Heel strike in this prosthetic foot needs a cushion between spring plate and floor: at least 5 mm of give at 1,000 N, and no damage at 2,240 N with the ground at 15°.

Datum: the leg's axis on the spring plate's top, 26.9 mm above the floor, x to the heel. The plate is 8 mm thick and 54 mm wide, rises rearward at 13.5° and ends in a half round at x = 52. The cushion sits against its underside. The heel should meet the floor 40 mm behind the datum.

Under the plate sits a steel plate, 3 mm thick, x = 6 to 38, 42 mm wide, corners R6 in front and R12 behind. Below that are button heads: 14 × 4.4 mm at (28, 0) and 10.5 × 3.3 mm at (14.5, ±12.5).

A cover leaves 56 mm of width and 57 mm behind the datum, of which a sock takes 1 mm all round. It gets damp. Quantity: 1,000 a year.

There is 28 mm between plate and floor at the heel, so 5 mm of give is 18% strain. In foam of about 3.5 MPa that is 0.63 MPa, and 1,000 N needs some 1,600 mm², a patch of 52 × 31 mm. Microcellular polyurethane foam suits this. I expect about 6.5 mm, to be tested. It is foamed to shape in a shut mould.

The wedge runs from x = -57 to 49 at its glued face and is 52 mm wide there. Its thickness grows from a thin front end to the heel. The sole arches about 3 mm, so the heel carries the weight, and it turns up at R16 behind for a rolling first contact.

A pocket with 0.2 mm of play fits round the steel plate and locates the wedge for gluing. Deeper blind pockets take the screw heads with 0.5 mm of room. At least 12 mm of foam stays under them, and the sole has no openings for water.

CAD program (build123d, mm):

```python
"""Heel wedge. The keel is the brief's spring plate: the origin is the brief's datum, x runs along the plate and z square to it, 13.5 degrees off the floor's."""

import math
from build123d import *

KEEL_SLOPE = 13.5  # of the keel's rear, standing on the floor
KEEL_T = 8  # from the heel to the rocker, the keel's upward curve under the ball of the foot
KEEL_W = 54
ROCKER_X = -64
ROCKER_R = 150
SCREW_X = 28
SCREW_D = 8
SIDE_X = 14.5
SIDE_Y = 12.5
SIDE_D = 6
PLATE_FRONT, PLATE_REAR, PLATE_W, PLATE_T, PLATE_RS = 6, 38, 42, 3, (6, 12)
WEDGE_FRONT, WEDGE_H, WEDGE_CORNER_R = -57, 36, 3
WEDGE_TOP, WEDGE_FOOT = (WEDGE_FRONT, 49, 52, 24), (WEDGE_FRONT - 2, 53, 53, 21)
HEEL_X, HEEL_R, ARCH_H, SOLE_EDGE_R = 40, 16, 3, 2  # its sole, over the floor
POCKET_PLAY, POCKET_DRAFT, HEAD_PLAY = 0.2, 2, 0.5


def sin(degrees):
    return math.sin(math.radians(degrees))


def cos(degrees):
    return math.cos(math.radians(degrees))


SEAT_Z = ROCKER_R - ROCKER_X * sin(KEEL_SLOPE) - (ROCKER_R - KEEL_T) * cos(KEEL_SLOPE)
SEAT = Location((0, 0, SEAT_Z), (0, -KEEL_SLOPE, 0))  # the keel's frame over the floor
UPSIDE_DOWN = Rot(180, 0, 0)
SCREW_AT = [(SCREW_X, 0)]
SIDES_AT = [(SIDE_X, y) for y in (-SIDE_Y, SIDE_Y)]
BUTTON_HEADS = {8: (14, 4.4, 5), 6: (10.5, 3.3, 4)}  # ISO 7380: diameter, height and key


def plate_plan(play=0):
    with BuildSketch() as plan:
        with Locations(((PLATE_FRONT + PLATE_REAR) / 2, 0)):
            Rectangle(PLATE_REAR - PLATE_FRONT + 2 * play, PLATE_W + 2 * play)
        fillet(plan.vertices().group_by(Axis.X)[0], PLATE_RS[0] + play)
        fillet(plan.vertices().group_by(Axis.X)[-1], PLATE_RS[1] + play)
    return plan.sketch


def above_sole():
    """All that lies above the wedge's sole: an arch from its thin end down to the heel, and the rounded heel."""
    with BuildPart() as above:
        with BuildSketch(Plane(SEAT.inverse() * Plane.XZ.location)):
            with BuildLine():
                arch = ThreePointArc((2 * WEDGE_FRONT, 0), (WEDGE_FRONT + 17, ARCH_H), (HEEL_X, 0))
                heel = JernArc(arch @ 1, (1, 0), HEEL_R, 60)
                Polyline(heel @ 1, heel @ 1 + (heel % 1) * 2 * WEDGE_H, (2 * WEDGE_FRONT, 2 * WEDGE_H), arch @ 0)
            make_face()
        extrude(amount=KEEL_W, both=True)
    return above.part


with BuildPart() as wedge:
    for z, (front, rear, width, radius) in ((-KEEL_T, WEDGE_TOP), (-KEEL_T - WEDGE_H, WEDGE_FOOT)):
        with BuildSketch(Plane.XY.offset(z)) as plan:
            with Locations(((front + rear) / 2, 0)):
                Rectangle(rear - front, width)
            fillet(plan.vertices().group_by(Axis.X)[-1], radius)
            fillet(plan.vertices().group_by(Axis.X)[0], WEDGE_CORNER_R)
    loft()
    add(above_sole(), mode=Mode.INTERSECT)
    sole = Shell([face for face in wedge.faces() if face.normal_at().Z < -sin(KEEL_SLOPE) / 2])
    fillet([edge for edge in sole.edges() if sum(edge in face.edges() for face in sole.faces()) == 1], SOLE_EDGE_R)
    # The backing plate's pocket locates the wedge; the screws' heads lie in blind pockets, over a whole sole
    extrude(Pos(0, 0, -KEEL_T) * UPSIDE_DOWN * plate_plan(POCKET_PLAY), amount=PLATE_T, taper=POCKET_DRAFT, mode=Mode.SUBTRACT)
    for d, places in ((SCREW_D, SCREW_AT), (SIDE_D, SIDES_AT)):
        head_d, head_h, _ = BUTTON_HEADS[d]
        with Locations([(x, y, -KEEL_T - PLATE_T) for x, y in places]):
            Hole(head_d / 2 + HEAD_PLAY, head_h + HEAD_PLAY)

result = wedge.part
```
